When a survey drone lands hard its splayed legs try to spread, and this part links the left leg's socket to the right one's so that the moulded frame doesn't take the pull. At each end it lies between a frame boss, whose foot is 9.7 mm across, and the socket's flat flange, and an M3 screw holds all three together, 39 mm to either side of the aircraft's centreline; the bosses can be shortened to make room. A 3 g landing on one skid pulls each link with up to 725 N along the line of its screws, it must live with rain that gets into the belly, and 40,000 are needed a year.

The load is a straight pull between two screws, so a flat strap is enough, and a single press stroke can cut it with its holes. I take 5052-H32 sheet, 2.28 mm thick, and anodise it all over against the damp.

The strap is 11 mm wide, so that the 9.7 mm boss stands fully on it. The holes are 3.2 mm, 78 mm apart, and wider than the sheet is thick, which suits a punch. The ends are round about the holes and leave 3.9 mm of metal on every side.

The weakest section is beside a hole: (11 - 3.2) x 2.28 = 17.8 mm², so 725 N gives 41 MPa. If the screw bears on the hole's edge, 725 / (3 x 2.28) = 106 MPa. Both lie well under the sheet's yield. The strap has no front, back or hand, so it can't be fitted wrongly.

The part in FreeCAD (millimetres):

```python
"""Leg tie. A landing spreads the legs; the tie takes the pull, and the deck the thrust."""

import FreeCAD as App
import Part
from FreeCAD import Vector

SIDES = (1, -1)
LEG_SCREWS = [(39, 20.5), (56, 20.5), (39, -20.5), (56, -20.5)]
TIE_W = 11
TIE_AT = LEG_SCREWS[0]
SHEET_T = 2.28


def paired(points):
    """Each point and its mirror image across x = 0."""
    return [(side * p[0], *p[1:]) for p in points for side in SIDES]


x, r = TIE_AT[0], TIE_W / 2
outline = Part.Wire([
    Part.LineSegment(Vector(-x, -r, 0), Vector(x, -r, 0)).toShape(),
    Part.Arc(Vector(x, -r, 0), Vector(x + r, 0, 0), Vector(x, r, 0)).toShape(),
    Part.LineSegment(Vector(x, r, 0), Vector(-x, r, 0)).toShape(),
    Part.Arc(Vector(-x, r, 0), Vector(-x - r, 0, 0), Vector(-x, -r, 0)).toShape(),
])
tie = Part.Face(outline).extrude(Vector(0, 0, SHEET_T))
for px, py in paired([(TIE_AT[0], 0)]):
    tie = tie.cut(Part.makeCylinder(1.6, SHEET_T, Vector(px, py, 0)))

result = tie
Part.show(result)
```
